We need the end bell of a small outrunner motor for a camera stabiliser. It ties shaft, magnet ring and driven plate together.
- Datum: z = 0 at the upper end of the magnets, z toward the driven plate.
- Steel magnet ring: 27.5 mm outside, 25.9 mm bore, reaching up to z = 2.
- Shaft: 3.02 mm, with a shoulder at z = 1 that this piece must stop against.
- Coils below reach z = 1.5, out to 10 mm radius.
- Driven plate: 2 mm thick, seated at z = 8, with an 8 mm centring hole and three 2.2 mm holes on a 12 mm circle. M2×5 screws have 4 mm heads.
- Load: 20 N sideways at z = 43.5.
- The windings need some air. Used dry, outdoors. 6,000 a year.

Ring and shaft must run on one axis, so the 25.97 mm spigot and the shaft bore are turned in one chucking from 6061 bar. The spigot presses 2 mm into the ring.

The side load tries to lever the cap off its shaft. The bore therefore runs through hub and boss for 9.3 mm, three shaft diameters. The larger force at its ends is then 20 × 42.5 / 9.3 = 91 N.

A 3.5 mm web takes the 3 mm that the screws enter. Under it the cap is hollow to z = 4.5, which leaves 3 mm over the coils. The boss is 7.9 mm across and stands 0.3 mm through the plate. Its 0.7 mm chamfer starts below the plate's face, so the screw heads bear on the plate alone.

Six round bites and six 2 mm slits are milled 4 mm deep from the top. That is 0.5 mm deeper than the web, so they open into the hollow and let air through.

The part in FreeCAD (millimetres):

```python
"""Rotor cap. The gold end bell; the end of its spigot is z = 0."""

import math
import FreeCAD as App
import Part
from FreeCAD import Vector

EDGE = 0.3
MOTOR_D, MOTOR_L = 27.5, 23
STACK_L = 8
STACK_AT = 7
FLUX_BORE = 25.9
SPIGOT_L = 2
PRESS = 0.07
CAP_BORE, CAP_WEB, HUB_D = 23.5, 3.5, 6.5
CAP_CHAMFER, BOSS_PLAY, ROTOR_PCD = 1, 0.1, 12
BOSS_D, BOSS_L, BOSS_LEAD = 8, 2.3, 0.7  # the pilot stays inside the screw heads, and its lead-in begins under the face of the rotor plate
LOBES, VENT_R, VENT_AT, VENT_DEPTH, SLIT_W, SLIT_AT = 6, 4.4, 13.2, 4, 2, 11
SHAFT_D = 3
SHAFT_CHAMFER = 0.2
COLLAR_L = 1
STACK_TOP = STACK_AT + STACK_L
CAP_L = MOTOR_L - STACK_TOP
M2 = (2, 0.4, 2.2, 0)


def polar(r, angle):
    return r * math.cos(math.radians(angle)), r * math.sin(math.radians(angle))


ROTOR_HOLES = [polar(ROTOR_PCD / 2, a) for a in (0, 120, 240)]

bore, spigot, boss, roof = SHAFT_D / 2, (FLUX_BORE + PRESS) / 2, (BOSS_D - BOSS_PLAY) / 2, CAP_L - CAP_WEB
top = CAP_L + BOSS_L
section = [
    (bore + SHAFT_CHAMFER, COLLAR_L),
    (HUB_D / 2, COLLAR_L),
    (HUB_D / 2, roof),
    (CAP_BORE / 2, roof),
    (CAP_BORE / 2, 0),
    (spigot - EDGE, 0),
    (spigot, EDGE),
    (spigot, SPIGOT_L),
    (MOTOR_D / 2, SPIGOT_L),
    (MOTOR_D / 2, CAP_L - CAP_CHAMFER),
    (MOTOR_D / 2 - CAP_CHAMFER, CAP_L),
    (boss, CAP_L),
    (boss, top - BOSS_LEAD),
    (boss - BOSS_LEAD, top),
    (bore, top),
    (bore, COLLAR_L + SHAFT_CHAMFER),
]
points = [Vector(x, 0, z) for x, z in section]
cap = Part.Face(Part.makePolygon(points + points[:1])).revolve(Vector(0, 0, 0), Vector(0, 0, 1), 360)

# a slit with a round inner end, open through the rim
floor = CAP_L - VENT_DEPTH
slit_end = SLIT_AT + 2 * SLIT_W
a = Vector(SLIT_AT, SLIT_W / 2, floor)
b = Vector(SLIT_AT, -SLIT_W / 2, floor)
c = Vector(slit_end, -SLIT_W / 2, floor)
d = Vector(slit_end, SLIT_W / 2, floor)
slit_wire = Part.Wire([
    Part.Arc(a, Vector(SLIT_AT - SLIT_W / 2, 0, floor), b).toShape(),
    Part.LineSegment(b, c).toShape(),
    Part.LineSegment(c, d).toShape(),
    Part.LineSegment(d, a).toShape(),
])
slit = Part.Face(slit_wire).extrude(Vector(0, 0, VENT_DEPTH + 1))

cuts = []
for i in range(LOBES):
    angle = i * 360 / LOBES
    x, y = polar(VENT_AT, angle + 180 / LOBES)
    cuts.append(Part.makeCylinder(VENT_R, VENT_DEPTH + 1, Vector(x, y, floor)))
    cuts.append(slit.rotated(Vector(0, 0, 0), Vector(0, 0, 1), angle))
for x, y in ROTOR_HOLES:
    cuts.append(Part.makeCylinder(M2[0] / 2, top + 2, Vector(x, y, -1)))

result = cap.cut(cuts)
Part.show(result)
```
